Piezo ceramics radiate backward as well as forward. This block sits behind them in a transducer, swallows that sound and keeps everything in place. Datum: its front plane on the axis, z to the rear, in mm.

- In front: four quadrants, 142 across together, 2 apart, glued on. Their solder tabs stand 4 into the block, up to 12 from the axis.
- Behind: a housing floor at z = 45, in a cavity of 146 with a 6 chamfer. Two 4 mm pins stand 5 out of it at (55, 0) and (-45, 0). The cable's eight cores come in through the floor on the axis, for the transformers.
- House four transformers, 25.5 x 16 with 3 mm pins, one behind each quadrant, and their 1.2 leads. Resin must reach every gap.
- Sound at 120 kHz should come back at least 30 dB weaker.
- Pressure: 15.1 MPa all round. Leads at high voltage.
- 120 a year.

Sound crosses the block twice, 90 mm in all. 30 dB then needs 3.3 dB per cm; I specify 4, which gives 36, and each batch is to be measured. Plain phenolic laminate damps too little, so the grade is a syntactic acoustic damping block. It is stiff under pressure, insulates the leads, and can be turned and milled.

The disc is 142 across and fills the 45 of depth, with a 6 chamfer to suit the cavity. In front the mill leaves a cross of ribs, 2 wide and 2 high, against which the quadrants butt, so their gaps need no jig.

A well of 26 through the centre gives access to the solder tabs. Behind, four pockets of 28, 20 deep, hold the transformers on a radius of 40. Channels 8 wide run from the well through the pockets to the rim, for leads and resin. Two seats of 4.5 at unequal distances let the array go in one way only. The floor closes these seats and no channel reaches them, so by itself each would keep a void of about 33 mm³ round its pin. A groove 2 wide and 2 deep therefore runs from each seat straight out to the rim, to let the resin in.

Over the pockets only 25 remains, worth about 20 dB, so the target is missed there, on about a sixth of the area. It is also missed over the well, which holds only resin and leads.

The model, in build123d:

```python
"""Backing."""

from build123d import *

ARRAY_D = 142
CAVITY_D = 146
BACKING_T = 45
CAVITY_CORNER = 6  # chamfer round the rear, to suit the cavity's
SECTOR_GAP = 2
SECTOR_RIB_H = 2
WELL_D = 26
SECTOR_ANGLES = range(45, 360, 90)
TRANSFORMER_R = 40
TRANSFORMER_POCKET = 28
TRANSFORMER_DEPTH = 20
CHANNEL_W = 8
CHANNEL_DEPTH = 4
PIN_SEAT = (4.5, 6)
PIN_GROOVE = (2, 2)  # width and depth; it lets the resin into a pin's seat from the rim
ARRAY_PINS = [(55, 0), (-45, 0)]
DOWN = (Align.CENTER, Align.CENTER, Align.MAX)


def section(points):
    """Half section of a turned piece, from (radius, z) corners."""
    with BuildSketch(Plane.XZ) as half:
        Polygon(*points, align=None)
    return half.sketch


def chamfered_disc(d, low, high):
    """Half section of the cavity or of the backing in it, from the axis round to the axis."""
    return [(0, low), (d / 2, low), (d / 2, high - CAVITY_CORNER), (d / 2 - CAVITY_CORNER, high), (0, high)]


with BuildPart() as backing:
    revolve(section(chamfered_disc(ARRAY_D, 0, BACKING_T)), Axis.Z)
    with BuildSketch():
        for turn in (0, 90):
            Rectangle(CAVITY_D, SECTOR_GAP, turn)
        Circle(ARRAY_D / 2, mode=Mode.INTERSECT)
    extrude(amount=-SECTOR_RIB_H)
    Hole(WELL_D / 2)
    with Locations((0, 0, BACKING_T)):
        with PolarLocations(TRANSFORMER_R, len(SECTOR_ANGLES), SECTOR_ANGLES[0]):
            Hole(TRANSFORMER_POCKET / 2, TRANSFORMER_DEPTH)
            Box(2 * TRANSFORMER_R, CHANNEL_W, CHANNEL_DEPTH, align=DOWN, mode=Mode.SUBTRACT)
        with Locations(*ARRAY_PINS):
            Hole(PIN_SEAT[0] / 2, PIN_SEAT[1])
        for x, y in ARRAY_PINS:
            outward = Align.MIN if x > 0 else Align.MAX
            with Locations((x, y)):
                Box(ARRAY_D / 2, *PIN_GROOVE, align=(outward, Align.CENTER, Align.MAX), mode=Mode.SUBTRACT)

result = backing.part
```
